A pneumatic rotary table has to be fixed to a machine bed whose four M8 bolts come from below on 108 x 57 mm, with two 6 mm dowels 108 mm apart on the long centre line; this part joins the two. Measured from the same centre, the actuator's flat base is held by two M8 bolts from above, 84 mm apart on the long centre line and reaching 8.5 mm below it, and is placed by a pressed-in ring with an 18.04 mm shank, 3.8 mm long, and by a 4 x 10 mm dowel, 29 mm along the same line, that must stand 4 mm proud. Hoses pass through that ring's 12.7 mm bore, the load is 363 N down or 196 N sideways 57 mm above this part, in a dry factory, there is room for 140 x 85 x 15 mm, and 12,000 are made a year.

The loads are light: 196 N sideways gives 13.7 N m at the bed, or 240 N across the 57 mm bolt spacing. Aluminium 6061 is therefore enough, and 3 x 1/2 inch flat bar gives the 12.7 mm thickness with both faces left as drawn. The outline is milled to 126 x 74 mm, which leaves 8.5 mm or more from each corner thread's centre to the edge.

All six M8 threads go right through. The actuator's bolts engage by 8.5 mm, just over one diameter, and still end inside the plate.

The ring's seat is 18 H7 and 4 mm deep, so the 3.8 mm shank never reaches the floor. The 4 mm dowel hole is blind and reamed 6 mm deep, over a 3.8 mm drilled hole that goes 0.6 mm further. The dowel's chamfered end can enter that, so the dowel is pressed in to a stop 4 mm above the face. Both seats are cut in one holding with the 6 mm dowel holes, so that the actuator is true to the bed.

The part in build123d (millimetres):

```python
"""Adapter plate."""

from build123d import *

EDGE = 0.5  # lead-in chamfer of the ring's seat
MOUNT_PITCH = 84
SLOT_W = 4
SLOT_RUN = 2
BASE_SLOT_R = 28
PLATE_L, PLATE_W, PLATE_T, PLATE_EDGE = 126, 74, 12.7, 0.3
PLATE_THREAD, PLATE_PITCH_X, PLATE_PITCH_Y, PLATE_DOWEL_D, PLATE_HOLE_D = 8, 108, 57, 6, 12.7
SHANK_D = 18
SHANK_SEAT = 4
DOWEL_DEPTH = 6
MOUTH = 0.2  # chamfer at the mouth of a tapped or reamed hole


def both_sides(*points):
    return [(side * x, y) for x, y in points for side in (1, -1)]


MOUNTS = both_sides((MOUNT_PITCH / 2, 0))
PLATE_CORNERS = both_sides((PLATE_PITCH_X / 2, PLATE_PITCH_Y / 2), (PLATE_PITCH_X / 2, -PLATE_PITCH_Y / 2))
PLATE_DOWELS = both_sides((PLATE_PITCH_X / 2, 0))
DOWEL_AT = (BASE_SLOT_R + SLOT_RUN / 2, 0)
DOWN = (Align.CENTER, Align.CENTER, Align.MAX)


def top_side(z):
    return Plane.XY.offset(z)


def under_side(z):
    """The plane at that height, facing down; its y runs the other way."""
    return Plane((0, 0, z), x_dir=(1, 0, 0), z_dir=(0, 0, -1))


def hole(d, depth, mouth=0.0):
    """Sinks a flat-bottomed hole at the current locations."""
    Cylinder(d / 2, depth, align=DOWN, mode=Mode.SUBTRACT)
    if mouth:
        Cone(d / 2, d / 2 + mouth, mouth, align=DOWN, mode=Mode.SUBTRACT)


with BuildPart() as plate:
    Box(PLATE_L, PLATE_W, PLATE_T, align=DOWN)
    chamfer(plate.edges(), PLATE_EDGE)
    with Locations(top_side(0), under_side(-PLATE_T)):
        with Locations(PLATE_CORNERS + MOUNTS):
            hole(PLATE_THREAD, PLATE_T, MOUTH)
        with Locations(PLATE_DOWELS):
            hole(PLATE_DOWEL_D, PLATE_T, MOUTH)
        hole(PLATE_HOLE_D, PLATE_T, PLATE_EDGE)
    hole(SHANK_D, SHANK_SEAT, EDGE)
    with Locations(DOWEL_AT):
        hole(SLOT_W, DOWEL_DEPTH, MOUTH)
        hole(SLOT_W - 0.2, DOWEL_DEPTH + 0.6)

result = plate.part
```
